- The turning face of a hollow rotary table, to which users bolt fixtures. Datum: its front face and axis, z into the gearbox.
- Fixtures: six M6 on a 73 circle from 0°, and one 4 mm pin on a 75 circle at -105°.
- Hub behind, face at z 15: bore 52, six M5 threads on 73 from 30°, 5 mm dowel holes on 73 at -15° and 165°.
- A bearing shim, 80.3 to 87 across, also presses on the plane z 15, with up to 6 kN.
- A standing seal with a 90 mm lip runs on the outside, z 7 to 15; the flange enters it inner end first.
- It carries a 45 x 55 x 7 seal, which runs on a still 45 mm sleeve through the centre.
- 120 N m, 3,000 N thrust, 240 N m tilt, 100 rpm; splashes outside, grease inside.
- 400 a year.

One piece has to be fixture face, seal track and bearing shoulder, so I turn it from toughened 42CrMo4 and grind its faces and fits. The seal track is induction hardened to 52 HRC against lip wear. A 30° ramp at the inner end lets it slide into the seal.

A 51.98 spigot, 5 long, centres it in the hub. The M5 heads sit in counterbores 9.5 deep, which keeps them under the face and leaves 5.5 of steel beneath. Six screws at 9 kN, less the 6 kN from the bearing, hold 48 x 0.12 x 36.5 = 210 N m by friction, so the dowels needn't carry the 120.

The M6 holes are blind: drilled 12 deep, they leave 3 mm of steel toward the hub. The bore is 46.5, about 0.75 clear of the sleeve all round. Dowel holes are jig ground last, 4.985 across, so the pins press in here.

The part in build123d (millimetres):

```python
"""Output flange. Its screws bear on bare steel; anaerobic flange sealant on the hub's face keeps the grease from their holes."""

import math
from build123d import *

EDGE = 0.4  # edge break, and the mouth of a hole
LEAD_IN = 0.8  # chamfer that a bearing, seal or O-ring passes
PILOT_PLAY = 0.02
SEAL_RAMP = 30  # degrees: each shaft enters its lip seal from the air side, over a polished ramp at its inner end
PITCH = {3: 0.5, 4: 0.7, 5: 0.8, 6: 1.0, 8: 1.25}  # ISO metric coarse
TAP_DRILL = {3: 2.5, 4: 3.3, 5: 4.2, 6: 5.0, 8: 6.8}
CLEARANCE = {3: 3.4, 4: 4.5, 5: 5.5, 8: 9.0}
COUNTERBORE = {4: 7.5, 8: 14.0}
DOWEL = 5
DOWEL_UNDER = 0.015
TIGHT_HOLE = DOWEL - DOWEL_UNDER
FRONT_OD = 110
OUTER_SEAL = (90, FRONT_OD, 8)
INNER_SEAL = (45, 55, 7)
FLANGE_D = OUTER_SEAL[0]
FLANGE_THICK, FLANGE_RAMP = 15, 0.6
FLANGE_CIRCLE, FLANGE_SCREWS, FLANGE_SCREW, FLANGE_SCREW_ANGLE = 73, 6, (5, 16), 30
FLANGE_COUNTERBORE, FLANGE_COUNTERBORE_DEPTH = 10, 9.5
FIXTURE_THREAD = 6
FIXTURE_DEPTH = 10  # blind
FLANGE_DOWEL_ANGLE, LOCATING_CIRCLE, LOCATING_ANGLE, LOCATING_D = -15, 75, -105, 4
LOCATING_DEPTH = 5
INNER_SEAL_SUNK = 1
FLANGE_BORE, FLANGE_SPIGOT = 46.5, 5
HUB_BORE = 52


def tan(degrees):
    return math.tan(math.radians(degrees))


def corners(outline):
    """An outline of (diameter, z) or (diameter, z, chamfer) as plain (diameter, z) points."""
    points = []
    for k, (d, z, *cut) in enumerate(outline):
        for other in (outline[k - 1], outline[(k + 1) % len(outline)]) if cut else ():
            share = cut[0] / math.hypot((other[0] - d) / 2, other[1] - z)
            points.append((d + (other[0] - d) * share, z + (other[1] - z) * share))
        if not cut:
            points.append((d, z))
    return points


def half_section(outline, plane=Plane.XZ):
    """The sketch that is revolved into a turned shape."""
    with BuildSketch(plane) as sketch:
        with BuildLine():
            Polyline(*[(d / 2, z) for d, z in corners(outline)], close=True)
        make_face()
    return sketch.sketch


def seal_ramp(diameter, end, rise, way):
    """The two points of a shaft's lead-in for a lip seal, in the order of rising z; way is 1 at the upper end, -1 at the lower."""
    return [(diameter, end - way * rise / tan(SEAL_RAMP)), (diameter - 2 * rise, end)][::way]


def circle_points(diameter, count, start=0):
    turns = [math.radians(start + 360 * k / count) for k in range(count)]
    return [(diameter / 2 * math.cos(a), diameter / 2 * math.sin(a)) for a in turns]


def drilled_depth(size, thread_depth):
    return thread_depth + 2 * PITCH[size]


def plain_hole(diameter, depth, mouth=EDGE):
    CounterSinkHole(diameter / 2, diameter / 2 + mouth, depth, counter_sink_angle=90)


def tapped_hole(size, depth, drilled=None, mouth=EDGE):
    plain_hole(size, depth, mouth)
    Hole(TAP_DRILL[size] / 2, drilled or drilled_depth(size, depth))


def sunk_hole(size, sunk, depth, counterbore=None):
    plain_hole(counterbore or COUNTERBORE[size], sunk)
    Hole(CLEARANCE[size] / 2, depth)


def underside(z=0):
    """Turns holes to enter a face that looks along -z."""
    return Locations(Location((0, 0, z), (180, 0, 0)))


def flipped(points):
    return [(x, -y) for x, y in points]


FLANGE_SCREW_POINTS = circle_points(FLANGE_CIRCLE, FLANGE_SCREWS, FLANGE_SCREW_ANGLE)
FIXTURE_POINTS = circle_points(FLANGE_CIRCLE, FLANGE_SCREWS)
FLANGE_DOWEL_POINTS = circle_points(FLANGE_CIRCLE, 2, FLANGE_DOWEL_ANGLE)
LOCATING_POINTS = circle_points(LOCATING_CIRCLE, 1, LOCATING_ANGLE)
FLANGE_LENGTH = FLANGE_THICK + FLANGE_SPIGOT
INNER_SEAL_SEAT = INNER_SEAL_SUNK + INNER_SEAL[2]
FLANGE_OUTSIDE = [(FLANGE_D, 0, EDGE), *seal_ramp(FLANGE_D, FLANGE_THICK, FLANGE_RAMP, 1), (HUB_BORE - PILOT_PLAY, FLANGE_THICK), (HUB_BORE - PILOT_PLAY, FLANGE_LENGTH, EDGE)]
FLANGE_INSIDE = [(FLANGE_BORE, FLANGE_LENGTH, EDGE), (FLANGE_BORE, INNER_SEAL_SEAT), (INNER_SEAL[1], INNER_SEAL_SEAT), (INNER_SEAL[1], 0, LEAD_IN)]

with BuildPart() as flange:
    revolve(half_section(FLANGE_OUTSIDE + FLANGE_INSIDE), Axis.Z)
    with underside():
        with Locations(*flipped(FLANGE_SCREW_POINTS)):
            sunk_hole(FLANGE_SCREW[0], FLANGE_COUNTERBORE_DEPTH, FLANGE_THICK, FLANGE_COUNTERBORE)
        with Locations(*flipped(FIXTURE_POINTS)):
            tapped_hole(FIXTURE_THREAD, FIXTURE_DEPTH)
        with Locations(*flipped(FLANGE_DOWEL_POINTS)):
            plain_hole(TIGHT_HOLE, FLANGE_THICK)
        with Locations(*flipped(LOCATING_POINTS)):
            plain_hole(LOCATING_D, LOCATING_DEPTH, EDGE / 2)

result = flange.part
```
